- Carries a satellite and cellular antenna on the flank of an outdoor patrol robot, high enough to see over the roof edge.
- Datum: the flank, a vertical 2 mm sheet; z = 0 is 81 mm below the roof edge at the pod's middle.
- Antenna: 46 mm across, 55 g, axis 23 mm out from the flank, base at z = 89. Two M3 threads in its base lie 11 mm either side of the axis, along the flank. Its two 3 mm leads leave from a neck in the middle, 8 mm across, which reaches 8 mm down from the base.
- The flank has two 4 mm holes at z = 45, 34 mm apart, for 3.5 mm tapping screws from inside.
- The leads enter the flank at z = 30 through a grommet that stands 2 mm proud and is 13.6 mm across.
- Rain, sun, and the odd knock in a doorway.
- 200 a year.

Rain will find its way in round the antenna, so I leave the pod open below. Water drains, the leads stay reachable, and the two M3 screws go up into the antenna from underneath. Some water will follow the leads, and two of 3 mm don't fill the grommet's 8 mm bore: they must be left slack enough to hang in a loop below the grommet, where it drips off before they turn in.

The form grows from a 30 x 66 mm foot to a round-nosed top that reaches 47 mm out, just past the antenna's edge. Such a blend, with a closed top and bosses inside, would need a mould with cores; 200 a year suit nylon powder printing, smoothed and painted.

Walls are 2.5 mm, and the top, which carries the antenna, is 4 mm. Two 9 mm bosses stand 10 mm into the pod behind the back wall, with 2.8 mm pilots, 11 mm deep, so a 9.5 mm screw through the sheet never bottoms. A 16 mm hole in the back clears the grommet, and a 12 mm one in the top passes the antenna's neck and leads.

The model, in CadQuery:

```python
"""Antenna pod."""

from math import sqrt
import cadquery as cq

SIDES = (1, -1)  # either way along the flank
CLEAR = {2.9: 3.4, 3: 3.4, 3.5: 4, 4: 4.5, 5: 5.5, 6: 6.6}
PILOT = {2.9: 2.3, 3.5: 2.8}
POD_GROMMET = (8, 12)
POD_H = 89
POD_FOOT = (30, 66)
POD_R = 24
ANTENNA_OUT = 23
POD_SCREWS, POD_LEAD_Z, ANTENNA_SCREW_Y = [(-17, 45), (17, 45)], 30, 11
WALL = 2.5  # plastic covers


def make_antenna_pod():
    """About its foot on the side panel; x points outward. Open below."""
    def section(z, inset):
        grown = z / POD_H
        reach = POD_FOOT[0] + (ANTENNA_OUT + POD_R - POD_FOOT[0]) * grown - inset
        half, radius = POD_FOOT[1] / 2 + (POD_R + 0.5 - POD_FOOT[1] / 2) * grown - inset, 3 + (POD_R - 3) * grown - inset
        bulge = radius * (1 - 1 / sqrt(2))
        return (
            cq.Workplane("XY", origin=(0, 0, z))
            .moveTo(inset, -half)
            .lineTo(reach - radius, -half)
            .threePointArc((reach - bulge, -half + bulge), (reach, -half + radius))
            .lineTo(reach, half - radius)
            .threePointArc((reach - bulge, half - bulge), (reach - radius, half))
            .lineTo(inset, half)
            .close()
            .val()
        )

    outside = cq.Solid.makeLoft([section(0, 0), section(POD_H, 0)])
    inside = cq.Solid.makeLoft([section(0, WALL), section(POD_H - 4, WALL)])
    back = cq.Workplane("YZ")
    top = cq.Workplane("XY", origin=(0, 0, POD_H))

    return (
        cq.Workplane(obj=outside)
        .cut(cq.Workplane(obj=inside))
        .union(back.workplane(offset=WALL).pushPoints(POD_SCREWS).circle(9 / 2).extrude(10))
        .cut(back.pushPoints(POD_SCREWS).circle(PILOT[3.5] / 2).extrude(11))
        .cut(back.pushPoints([(0, POD_LEAD_Z)]).circle((POD_GROMMET[1] + 4) / 2).extrude(WALL))
        .cut(top.pushPoints([(ANTENNA_OUT, 0)]).circle(12 / 2).extrude(-4))
        .cut(
            top.pushPoints([(ANTENNA_OUT, side * ANTENNA_SCREW_Y) for side in SIDES])
            .circle(CLEAR[3] / 2)
            .extrude(-4)
        )
    )


result = make_antenna_pod()
```
